A walking toy's two legs are driven by plastic cranks at the ends of one shaft, half a turn apart. The shaft also carries a slip clutch. Sizes are in mm along the axis from the gearbox's middle.

- Bearings: plain 4.1 bores in walls from 6.6 to 8.0, on both sides.
- Cranks: from 8.2 to 12.4 on both sides. Their bores are 3.94, with one flat 1.17 from the centre, on the side of the crank pin.
- Clutch plate: bore 3.94, pressed on from the plus end. Its sleeve must stop at −5.2.
- Clutch spring: 8.2 across, pushes up to 16 N against the same plane.
- Torque: 75 mN·m. One crank pin may take all of it, as 30 N at 14.2.
- The cranks must not go on at a wrong angle.
- 100,000 a year.

Angle and depth should come from the shaft itself, not from a jig. Each end has one flat, 1.2 from the axis, and the two face opposite ways. A crank fits only one way round and stops at the flat's shoulder, 8.2 from the middle.

A collar 8.4 across and 1.2 thick has its face at −5.2. It stops the clutch's sleeve and seats the spring. Behind it 0.2 is left to the wall.

Steel C10C is cold headed: collar and shaft are one piece, with no ring to slip under the spring. The clutch's sleeve grips a knurl beside the collar.

The flat is the weakest place: 30 × 6 = 180 N·mm on 4.4 mm³ is 41 MPa, far below yield. The shaft is 24.6 long, so each end stays 0.1 inside its crank. Chamfers of 0.4 lead the presses in.

The model, in build123d:

```python
"""Crankshaft. Its two flats face opposite ways, and set the cranks half a turn apart. The knurl beside the collar, under the clutch's sleeve, is not drawn."""

from build123d import *

PIN_DRAFT = 0.7
SHAFT_D = 4
SHAFT_FLAT = 1.2
SHAFT_CHAMFER = 0.4
COLLAR_X, COLLAR_D, COLLAR_THICK = -5.2, 8.4, 1.2  # the face of the shaft's collar seats the clutch's plate and spring
CRANK_THICK = 4.2
CRANK_PLAY = 0.2
CASE_HALF = 8


def prism(outline, h0, h1, draft=PIN_DRAFT):
    """The outline, a face or its corners, drawn from h0 to h1. It narrows toward h1, or widens with a negative draft."""
    face = outline if isinstance(outline, Face) else Face(Wire.make_polygon([(u, v, 0) for u, v in outline]))
    face = (face if face.normal_at().Z * (h1 - h0) > 0 else -face).moved(Pos(0, 0, h0))
    if not draft:
        return Solid.extrude(face, (0, 0, h1 - h0))
    solid = Solid.extrude(face, (0, 0, h1 - h0))
    return solid.draft([f for f in solid.faces() if abs(f.normal_at().Z) < 0.01], Plane((0, 0, h0), z_dir=(0, 0, h1 - h0)), draft)


def slab(u0, u1, v0, v1, h0, h1, draft=PIN_DRAFT):
    return prism([(u0, v0), (u1, v0), (u1, v1), (u0, v1)], h0, h1, draft)


def turned(profile, at=(0, 0)):
    """The profile (radius, h), turned about the Z axis, with h along it."""
    return Solid.revolve(Face(Wire.make_polygon([(r, 0, h) for r, h in profile])), 360, Axis.Z).moved(Pos(*at))


CRANK_X = CASE_HALF + CRANK_PLAY
CRANKSHAFT_HALF = CRANK_X + CRANK_THICK - 0.1


def rod_profile(d, half, point, collar_d, collar_from, collar_thick):
    """Radius and h round a pointed rod with one collar."""
    r, top = d / 2, collar_from + collar_thick
    return [(0, -half), (r - point, -half), (r, point - half), (r, collar_from), (collar_d / 2, collar_from), (collar_d / 2, top), (r, top),
            (r, half - point), (r - point, half), (0, half)]


CRANKSHAFT_PROFILE = rod_profile(SHAFT_D, CRANKSHAFT_HALF, SHAFT_CHAMFER, COLLAR_D, COLLAR_X - COLLAR_THICK, COLLAR_THICK)

with BuildPart() as shaft:
    add(turned(CRANKSHAFT_PROFILE))
    add([slab(s * SHAFT_FLAT, s * SHAFT_D, -SHAFT_D, SHAFT_D, s * CRANK_X, s * (CRANKSHAFT_HALF + 1), 0) for s in (-1, 1)], mode=Mode.SUBTRACT)

result = shaft.part
```
